This part closes the front of a motor housing, carries the rotor's front bearing and passes the driver's heat, about 150 W, and its safety earth into the housing. It is dry. Datum: the housing's end face, forward positive, mm.

- Housing: bore 85, end face out to 109, four M4 × 16 countersunk screws at radius 48 from 45°. A 3 mm dowel at radius 48, 15°, times it.
- Bearing 17 × 35 × 10 at −6 to 4, pressed in from the motor side; the windings end at −13. Its inner ring must be reachable from the front.
- Heat sink on the front: recess 60 across, three M4 screws at radius 48, at 90°, 240° and 300°, reaching 6.5 in.
- Sensor board: three M3 screws at radius 23.5 from 90°.
- A motor plug, 18 × 16, passes through at x 0, y −31.5.

150 a year.

Bearing, housing and heat sink must line up, so their seats are turned from 6061-T6 bar. The metal stays bare, because anodising would block the earth.

A pilot 84.94 across and 3 mm long centres the plate in the housing. A 42 mm hub reaches back to −7, 6 mm short of the windings, and holds the bearing in a 34.98 seat. The shoulder at 4 has a 30 mm opening, through which a tool presses on the bearing's inner ring.

The flange is 106 across and 7 thick, enough thread for the sink's screws. Heat crosses it over about 2,800 mm² of housing face: 150 × 0.007 / (167 × 0.0028) = 2.2 K, plus the contacts. A boss 59.94 across and 1.5 high centres the sink.

The 26 × 18 window lets the plug through and misses the hub by 1.5 mm. The dowel hole fixes the sensor board's angle to the housing.

The model, in CadQuery:

```python
"""Front plate."""

import math
import cadquery as cq

GEAR_HOUSING_L = 61
MOTOR_HOUSING_L = 102
FRONT_SPIGOT_L = 14
SLIP = 0.06
SEAT = 0.02
EDGE = 0.5
STATOR_D = 85
MOTOR_BEARING = (17, 35, 10)  # 6003
FRONT_BEARING_AT = 171
FRONT_PLATE_D, FRONT_PLATE_T, PILOT_L, BOSS_H, PLATE_HUB_D = 106, 7, 3, 1.5, 42
FRONT_PLATE_BOLTS = (48, 4, 45)
PLATE_DOWEL = (48, 15)
SINK_ROOM_D = 60
SINK_SCREW_R, SINK_SCREW_ANGLES = 48, (90, 240, 300)
PLATE_WINDOW = (0, -31.5, 26, 18, 3.5)
HALL_BOLTS = (23.5, 3, 90)
AFT_JOINT_AT = GEAR_HOUSING_L
FRONT_JOINT_AT = AFT_JOINT_AT + MOTOR_HOUSING_L
FRONT_PLATE_AT = FRONT_JOINT_AT + FRONT_SPIGOT_L
CLEAR = {3: 3.4, 4: 4.5, 6: 6.6}
SUNK_HEAD = 2.24  # ISO 10642 head, in diameters


def polar(radius, degrees):
    return radius * math.cos(math.radians(degrees)), radius * math.sin(math.radians(degrees))


FRONT_HUB_Z, FRONT_SEAT_Z = FRONT_BEARING_AT - 1 - FRONT_PLATE_AT, FRONT_BEARING_AT + MOTOR_BEARING[2] - FRONT_PLATE_AT
FRONT_BOSS_Z = FRONT_PLATE_T + BOSS_H
DOWEL_D = 3
RIM_EDGE = 0.3
HUB_FILLET = 1
BORE_D = 30

hub_r = PLATE_HUB_D / 2
pilot_r = (STATOR_D - SLIP) / 2
rim_r = FRONT_PLATE_D / 2
boss_r = (SINK_ROOM_D - SLIP) / 2
seat_r = (MOTOR_BEARING[1] - SEAT) / 2


def bolt_circle(radius, count, start):
    return [polar(radius, start + k * 360 / count) for k in range(count)]


SINK_SCREWS = [polar(SINK_SCREW_R, angle) for angle in SINK_SCREW_ANGLES]

plate = (
    cq.Workplane("XZ")
    .moveTo(seat_r + EDGE, FRONT_HUB_Z)
    .lineTo(hub_r - EDGE, FRONT_HUB_Z)
    .lineTo(hub_r, FRONT_HUB_Z + EDGE)
    .lineTo(hub_r, -PILOT_L - HUB_FILLET)
    .tangentArcPoint((hub_r + HUB_FILLET, -PILOT_L), relative=False)
    .lineTo(pilot_r - EDGE, -PILOT_L)
    .lineTo(pilot_r, -PILOT_L + EDGE)
    .lineTo(pilot_r, 0)
    .lineTo(rim_r - RIM_EDGE, 0)
    .lineTo(rim_r, RIM_EDGE)
    .lineTo(rim_r, FRONT_PLATE_T - RIM_EDGE)
    .lineTo(rim_r - RIM_EDGE, FRONT_PLATE_T)
    .lineTo(boss_r, FRONT_PLATE_T)
    .lineTo(boss_r, FRONT_BOSS_Z - RIM_EDGE)
    .lineTo(boss_r - RIM_EDGE, FRONT_BOSS_Z)
    .lineTo(BORE_D / 2, FRONT_BOSS_Z)
    .lineTo(BORE_D / 2, FRONT_SEAT_Z)
    .lineTo(seat_r, FRONT_SEAT_Z)
    .lineTo(seat_r, FRONT_HUB_Z + EDGE)
    .close()
    .revolve(360, (0, 0, 0), (0, 1, 0))
)

# way for the motor leads
x, y, width, height, corner = PLATE_WINDOW
window = (
    cq.Workplane("XY")
    .center(x, y)
    .rect(width, height)
    .extrude(FRONT_BOSS_Z, both=True)
    .edges("|Z")
    .fillet(corner)
)
plate = plate.cut(window)

plate_face = cq.Workplane("XY", origin=(0, 0, FRONT_PLATE_T))
boss_face = cq.Workplane("XY", origin=(0, 0, FRONT_BOSS_Z))

result = (
    plate
    .copyWorkplane(plate_face)
    .pushPoints(bolt_circle(*FRONT_PLATE_BOLTS))
    .cskHole(CLEAR[4], 4 * SUNK_HEAD, 90)
    .copyWorkplane(plate_face)
    .pushPoints(SINK_SCREWS)
    .hole(4)
    .copyWorkplane(plate_face)
    .pushPoints([polar(*PLATE_DOWEL)])
    .hole(DOWEL_D)
    .copyWorkplane(boss_face)
    .pushPoints(bolt_circle(*HALL_BOLTS))
    .hole(3)
)
```
